The lifting carrier of a transport robot has two steel rails, 40 mm high, with their inner faces 392 mm apart. Three of these members tie the rails together under a flat hood whose sheet lies on the rails' upper faces. Each rail carries 2.8 kN along its middle but is held up 23.5 mm further inwards, so it tries to roll with 65 N m. The members must resist this, and hold the rails parallel. They may reach no lower than the rails' undersides. The carrier stays indoors, and 240 members are needed a year.

The rails' roll bends these members up and down, so their height counts. A 40 × 20 × 3 mm box tube laid flat has a section modulus of about 1,690 mm³ with its rounded corners. Three sharing 65 N m see about 13 MPa each, and one alone would see 38 MPa.

Laid flat, the tube takes only half the rails' height and leaves 20 mm free beneath it. Its 40 mm width gives a long weld along each rail, which keeps the frame square.

S235 tube welds readily to the rails. It is sawn square to 392 mm with no holes or notches, so the cut length sets the rails' distance in the welding jig. The finished carrier is powder coated as one piece.

The model, in FreeCAD:

```python
"""Cross tube."""

import FreeCAD as App
import Part
from FreeCAD import Vector

STRIP_W = 100
STRIP_SPAN = 572
STRIP_X = (STRIP_SPAN - STRIP_W) / 2
RAIL_W = 80
RAIL_X = STRIP_X - RAIL_W / 2
CROSS_W = 40
CROSS_H = 20
CROSS_T = 3


def slab(w, l, r, y0, y1):
    box = Part.makeBox(w, y1 - y0, l, Vector(-w / 2, y0, -l / 2))
    long_edges = [e for e in box.Edges if abs(e.CenterOfMass.y - (y0 + y1) / 2) < 1e-6]
    return box.makeFillet(r, long_edges)


def box_tube(w, h, wall, length):
    outer = slab(w, h, 2 * wall, -length / 2, length / 2)
    inner = slab(w - 2 * wall, h - 2 * wall, wall, -length / 2, length / 2)
    return outer.cut(inner)


result = box_tube(CROSS_W, CROSS_H, CROSS_T, 2 * RAIL_X)
Part.show(result)
```
